- A robot's tiller is lifted back upright by a tension spring. Two of these plates hold the pin that the spring pulls on.
- Datum: the tiller's hinge axis, tiller upright.
- Tiller post: steel box tube, 50 mm wide, its flat rear face 35 mm behind the datum.
- Pin: 8 mm grooved pin, 20 mm long, level, 52 mm behind and 8 mm above the datum. It is driven in from the side.
- Spring loop: 4.5 mm wire, 30 mm outside, in the post's middle plane between the plates, whose inner faces are 6 mm apart.
- Pull: 80 N with the tiller upright, 710 N at 60 degrees down, then parallel to the post. Both plates share it.
- Room: a rubber pad covers the post's rear face from 51 mm above the datum. Keep within 75 mm of the hinge.
- 600 a year.

Each plate takes half of 710 N, acting along the post and 17 mm off its face. I make it a small tapered plate of 6 mm S235, laser-cut and welded on edge to the post. The root is 30 mm long, so bending there is 355 x 17 / 900 = 7 MPa. The long root is there for the weld more than for the plate.

Toward the pin the plate narrows to 18 mm, with 9 mm corner radii, and leaves 6 mm of steel behind the hole. The tip stays about 63 mm from the hinge, inside the 75 mm allowed.

A grooved pin grips in a plain drilled hole, but both holes must line up. So the 8 mm hole is drilled in line with its mate, not left as the laser cuts it. It needs no reaming.

CAD program (CadQuery, mm):

```python
"""Tiller lug, seen from the side: x runs forward, y up and z through the plate. The hinge axis is at x = 0, y = TILLER_Z."""

import cadquery as cq

TILLER_Z = 95
TILLER_TUBE = (70, 50, 3)
TILLER_LUG = (-52, TILLER_Z + 8)
TILLER_LUG_T = 6
TILLER_LUG_PIN = 8

(u, z), root = TILLER_LUG, -TILLER_TUBE[0] / 2

result = (
    cq.Workplane("XY")
    .polyline([(root, z - 16), (root, z + 14), (u - 10, z + 9), (u - 10, z - 9)])
    .close()
    .extrude(TILLER_LUG_T)
    .edges("|Z")
    .edges("<X")
    .fillet(9)
    .faces(">Z")
    .workplane(origin=(u, z, TILLER_LUG_T))
    .hole(TILLER_LUG_PIN)
)
```
